- Needed: 3,000 a year, for a robot that steers by skidding its wheels round on vinyl and carpet.
- Datum: wheel axis and the tyre's middle plane.
- The axis runs 65 mm above the floor.
- Rim: a barrel of 28.5 mm radius, with a seat for the tyre from 20.5 to 23.5 mm on each side. Outside the seats are lips of 31 mm radius, which end at 26.5 mm on the outer side. The tyre has to pass over a lip, and its beads are then glued into the seats.
- A soft foam ring inside the tyre helps to carry the weight. It goes in before the rim.
- Screw heads on the chassis stand 35.5 mm from the middle plane.
- Load 16.9 N, with up to 12.5 N of drive and 11.4 N sideways. It runs forwards and backwards alike.
- Light weight matters, and it should look like an off-road tyre.

Skidding asks for grip and wear resistance, and fitting asks for stretch. Natural rubber gives all three. Low weight rules out a solid section, so the tyre is a 2 mm skin, left open between its beads for the foam.

It is compression-moulded round a loose core. The hollow is much wider than the bore, so a fixed core couldn't come out; the rubber is peeled off this one.

- **Beads:** 3 mm thick with a 57.1 mm bore. They stretch about 9% over the lip and drop into the seats. The bore is 0.1 mm wider than the barrel, so the beads don't grip it: the glue carries the drive.
- **Tread:** blocks rise 3.5 mm from the skin to 65 mm radius, in 18 pitches. Each half of the tread is the other turned half a turn, so the pattern meets the floor alike in both directions.
- **Width:** 58 mm, which leaves 6.5 mm to the screw heads.
- **Sides:** shoulder lugs and side blocks carry the off-road look down the wall, and a flat ring surrounds the rim's lip.

The model, in CadQuery:

```python
"""Right-hand tyre."""

import cadquery as cq
from math import cos, radians, sin

TYRE_D = 130
TYRE_W = 58
LIP_R = 31
BARREL_R = 28.5
BEAD = (20.5, 23.5)  # inner and outer face of the tyre's bead
TYRE_WALL = 2
LUG_H = 3.5
CARCASS_ARCS = ((62, 15), (15.5, 75), (24.5, 33))
LUG_TOP_ARCS = ((70, 14), (15.9, 76))
PITCHES = 18
BEAD_PLAY = 0.05
CROWN_SEAM = (0.6, 0.3)  # width and height of the fine rib round the middle
RIM_GUARD = (31.6, 35, 25.5)  # the flat ring round the rim's lip: inner and outer radius, and its face
SHORT_BLOCK = ((-2.8, 1.5), (2.2, 1.5), (0.6, 5.2), (-2.8, 9.5), (-7, 7.2), (-4.2, 4.2))
HOOK_BLOCK = ((-2.3, 1.5), (2.2, 1.5), (0, 7.2), (6.2, 11.3), (4, 13.8), (-5.5, 9))
HOOK_ANGLE = -10
SHOULDER_LUG = ((2, 0), (5.8, 2), (0.5, 5.8), (2.3, 10.5), (3, 18), (-1, 18), (-2.6, 10.5), (-5.6, 5.2))
SHOULDER_START = (14, 63.2)  # across and radius of the lug's tip
SHOULDER_SLANT = 45
SIDE_BLOCK_R = (38.5, 47.5)
SIDE_BLOCK_ANGLE = 14.5
SIDE_H = (8.5, 3.5, 3)  # width of an H-shaped block, width and depth of its notches
SIDE_BARS = (7.5, 3.5, 3.5)  # widths of the bars between three H blocks


def polar(radius, angle):
    return radius * cos(radians(angle)), radius * sin(radians(angle))


def revolved(section):
    return section.revolve(360, (0, 0, 0), (0, 1, 0))


def turned(outline):
    """A section (radius, z), revolved about z."""
    return revolved(cq.Workplane("XZ").polyline(outline).close())


def tyre_section(crown_r, arcs, inset, foot):
    """Section (radius, z) under arcs that start at the crown, moved in by inset, and closed by the corners in foot."""
    (radius, heading), *others = arcs
    x, z = crown_r - radius, 0  # centre of the current arc

    def on_arc(angle):
        dx, dz = polar(radius - inset, angle)
        return x + dx, z + dz

    def below(point):
        return point[0], -point[1]

    ends = [on_arc(heading)]
    middles = []
    for next_radius, angle in others:
        dx, dz = polar(radius - next_radius, heading)
        x, z, radius = x + dx, z + dz, next_radius
        middles.append(on_arc(heading + angle / 2))
        heading += angle
        ends.append(on_arc(heading))

    section = cq.Workplane("XZ").moveTo(*below(ends[0])).threePointArc((crown_r - inset, 0), ends[0])
    for middle, end in zip(middles, ends[1:]):
        section = section.threePointArc(middle, end)
    for point in [*foot, *(below(p) for p in reversed(foot)), below(ends[-1])]:
        section = section.lineTo(*point)
    for middle, end in zip(reversed(middles), reversed(ends[:-1])):
        section = section.threePointArc(below(middle), below(end))
    return section.close()


def tread_block(outline, plane, depth, skin):
    """A block drawn on the plane, sunk into the carcass and trimmed to the outline of the lugs' tops."""
    return cq.Workplane(plane).placeSketch(outline).extrude(-depth).intersect(skin)


def block_outline(corners):
    return cq.Sketch().polygon([*corners, corners[0]])


def side_block_outline(width, notch=None):
    inner, outer = SIDE_BLOCK_R
    outline = cq.Sketch().push([(0, (inner + outer) / 2)]).rect(width, outer - inner).reset()
    if notch:
        outline = outline.push([(0, inner), (0, outer)]).rect(notch[0], 2 * notch[1], mode="s").reset()
    return outline


CROWN_R = TYRE_D / 2 - LUG_H
BEAD_R = BARREL_R + BEAD_PLAY


def make_tyre_room(into_wall=0):
    """What the core of the mould fills: the room for the foam, and the bore between the beads."""
    foot = [(LIP_R, BEAD[0] + into_wall), (0, BEAD[0] + into_wall)]
    room = revolved(tyre_section(CROWN_R, CARCASS_ARCS, TYRE_WALL - into_wall, foot))
    return room.union(cq.Workplane("XY").cylinder(2 * BEAD[1], BEAD_R + into_wall))


def make_right_hand_tyre():
    skin = revolved(tyre_section(TYRE_D / 2, LUG_TOP_ARCS, 0, [(LIP_R, TYRE_W / 2)])).cut(make_tyre_room(TYRE_WALL / 2))
    crown = cq.Plane(origin=(0, TYRE_D / 2 + 1, 0), xDir=(1, 0, 0), normal=(0, 1, 0))
    across, up = polar(1, SHOULDER_SLANT)
    shoulder = cq.Plane(
        origin=(0, SHOULDER_START[1] + 5 * up, SHOULDER_START[0] + 5 * across), xDir=(1, 0, 0), normal=(0, up, across)
    )
    wall = cq.Plane(origin=(0, 0, TYRE_W / 2 + 1), xDir=(1, 0, 0), normal=(0, 0, 1))
    short, hook, lug = (block_outline([(u, -v) for u, v in corners]) for corners in (SHORT_BLOCK, HOOK_BLOCK, SHOULDER_LUG))
    pitch = 360 / PITCHES
    blocks = [  # solid, angle, count
        (tread_block(short, crown, 9, skin), 0, PITCHES),
        (tread_block(hook, crown, 9, skin), HOOK_ANGLE, PITCHES),
        (tread_block(lug, shoulder, 12, skin), 0, PITCHES),
        (tread_block(side_block_outline(SIDE_H[0], SIDE_H[1:]), wall, 6, skin), SIDE_BLOCK_ANGLE, PITCHES // 2),
    ]
    for k, width in enumerate(SIDE_BARS):
        angle = SIDE_BLOCK_ANGLE + (2 * k + 1) * pitch
        blocks.append((tread_block(side_block_outline(width), wall, 6, skin), angle, PITCHES // 2 // len(SIDE_BARS)))
    seam_w, seam_h = CROWN_SEAM
    inner, outer, face = RIM_GUARD
    guard = [(inner - 0.2, BEAD[1] - 0.5), (inner + 0.2, face), (outer, face), (outer, BEAD[1])]
    seam = [(CROWN_R - 1, -seam_w), (CROWN_R + seam_h, -seam_w / 2), (CROWN_R + seam_h, seam_w / 2), (CROWN_R - 1, seam_w)]
    tyre = revolved(tyre_section(CROWN_R, CARCASS_ARCS, 0, [(BARREL_R, BEAD[1])])).union(turned(seam), clean=False)
    for side in (1, -1):
        tyre = tyre.union(turned([(r, side * z) for r, z in guard]), clean=False)
    tyre = tyre.cut(make_tyre_room(), clean=False)
    treads = [
        block.rotate((0, 0, 0), (0, 0, 1), -angle - 360 * k / count).rotate((0, 0, 0), (0, 1, 0), flip).val()
        for block, angle, count in blocks for k in range(count) for flip in (0, 180)
    ]
    return cq.Workplane(obj=tyre.val().fuse(*treads))


result = make_right_hand_tyre()
```
